- End wall of an oil tank, 1,100 mm wide outside. It also forms both corners. 60 a year.
- Datum: floor plate's top, middle of the width, outer end face.
- Front and rear walls of 6.35 mm plate end 260 mm behind the end face. The rim's underside lies at 1,468 mm.
- A pocket for the tap selector stands outside: 407.3 mm wide inside, its floor at 883 mm, open to the rim.
- Core, the selector's cylinder and the leads between them hang from the cover and are lowered in together.
- A drain pipe of 42.4 mm enters 350 mm toward the front, 92.9 mm up.
- A stiffening channel, 240 mm wide and 840 mm high, stands outside in the middle, from the floor up.
- A lifting hook on each side face, close to the corner, pulls up to 36 kN.
- Oil at −10 to 85 °C; 55 kPa inside.

The wall must hold 55 kPa and let the selector's hanging cylinder pass with its leads attached.

- **One folded plate.** It is laser-cut from 6.35 mm mild steel, and both corners are folded on the brake to 8 mm inside radius. The upright seams then lie 260 mm along the sides as butt welds in flat plate. A seam in the corner would sit where pressure bends the plate hardest.
- **Thickness.** On the end face the widest bay runs about 430 mm from channel to corner. As a clamped strip it sees 0.055 × 430²/(2 × 6.35²) = 126 MPa, against a yield of 235 MPa.
- **Pocket opening.** It is 407.3 mm wide and runs from 883 mm out through the top edge. A closed window would stop the leads on their way down. Its lower edge is level with the pocket's floor, so no sill holds oil back.
- **Drain hole.** At 42.6 mm it takes the pipe with 0.2 mm of play for welding.

The model, in CadQuery:

```python
"""Right wall."""

import cadquery as cq

T6 = 6.35
T10 = 9.53
BEND_R = 8  # inside radius in T6 plate
WELD_PLAY = 0.2  # a pipe in the hole that it is welded into
DN32 = (42.4, 3.2)
SKID_H = 82.55
TANK_L, TANK_W, WALL_H = 1800, 1100, 1468
SEAM_X = 640
FLOOR_TOP = SKID_H + T10
POCKET_W = 420
POCKET_H = 585
DRAIN_Y = -350
DRAIN_Z = 185
STANDING = (True, True, False)


def end_wall():
    """An end wall wraps round both corners to the seams; its outer face lies on x = 0."""
    leg = TANK_L / 2 - SEAM_X
    inside = (
        cq.Workplane("XY", origin=(-leg, 0, 0))
        .box(leg - T6, TANK_W - 2 * T6, WALL_H, centered=(False, True, False))
        .edges("|Z and >X")
        .fillet(BEND_R)
    )
    return (
        cq.Workplane("XY", origin=(-leg, 0, 0))
        .box(leg, TANK_W, WALL_H, centered=(False, True, False))
        .edges("|Z and >X")
        .fillet(BEND_R + T6)
        .cut(inside)
    )


# opens into the pocket
opening = cq.Workplane("XY", origin=(0, 0, WALL_H - POCKET_H)).box(
    4 * T6, POCKET_W - 2 * T6, POCKET_H, centered=STANDING
)
drain = (
    cq.Workplane("YZ")
    .center(DRAIN_Y, DRAIN_Z - FLOOR_TOP)
    .circle((DN32[0] + WELD_PLAY) / 2)
    .extrude(-T6)
)

result = end_wall().cut(opening).cut(drain)
```
